- Sprung plunger that presses a ratchet's pawl into one of two seats and snaps over the ridge between them. Datum: the axis of the lever that carries it; distances run along the plunger.
- Lever: 3.1 mm blind hole, floor 3 mm behind the axis, mouth 3.95 mm in front.
- Spring on that floor: 2.1 mm outside, 10.2 mm free, 4.9 mm solid, 2.3 N/mm. About 5.5 N is wanted in the seat.
- Pawl: R1 seats, their bottom 6.4 mm from the axis; ridge 4.8 mm from it. Leave at least 0.5 mm of travel beyond the ridge.
- Moves at every click, in grease.
- Yearly need: 50,000.

It rubs on the pawl at every click, so it is hardened. Being round, it is turned and drilled from C45 bar.

A diameter of 3 mm leaves 0.1 mm of play in the hole. With a length of 7.2 mm its tail lies 0.8 mm behind the axis when the nose is seated. That leaves 2.2 mm to the floor, 0.6 mm more than the ridge asks, and still guides the plunger over 4.4 mm.

The spring needs more length than that gap offers, so it goes inside: a well 2.2 mm wide and 5.7 mm deep. The spring is then 7.9 mm long in the seat and presses with 2.3 × 2.3 = 5.3 N. At full retreat it is 5.7 mm long, clear of solid. The wall round the well is 0.4 mm.

The nose is R0.9, slightly tighter than the seat, so it touches at the bottom. A 35° cone joins it to the body.

The model, in FreeCAD:

```python
"""Pusher. Origin on its tail, z toward the nose; with the nose seated, the lever's axis is at z = 0.8."""

from math import cos, radians, sin, tan
import FreeCAD as App
import Part
from FreeCAD import Vector

PUSHER_D, PUSHER_L, PUSHER_WELL_D, PUSHER_WELL_L = 3, 7.2, 2.2, 5.7
PUSHER_TIP_R, PUSHER_CONE = 0.9, 35


def pusher_outline():
    """Half a section, with the tip at the top."""
    r = PUSHER_D / 2

    def tip(angle):
        a = radians(angle)
        return Vector(PUSHER_TIP_R * sin(a), 0, PUSHER_L - PUSHER_TIP_R + PUSHER_TIP_R * cos(a))

    top = Vector(0, 0, PUSHER_L)
    tip_end = tip(90 - PUSHER_CONE)
    shoulder = tip_end.z - (r - tip_end.x) / tan(radians(PUSHER_CONE))
    arc = Part.Arc(top, tip((90 - PUSHER_CONE) / 2), tip_end).toShape()
    sides = Part.makePolygon([tip_end, Vector(r, 0, shoulder), Vector(r, 0, 0), Vector(0, 0, 0), top])
    return Part.Face(Part.Wire([arc] + sides.Edges))


pusher = pusher_outline().revolve(Vector(0, 0, 0), Vector(0, 0, 1), 360)
well = Part.makeCylinder(PUSHER_WELL_D / 2, PUSHER_WELL_L)

result = pusher.cut(well)
Part.show(result)
```
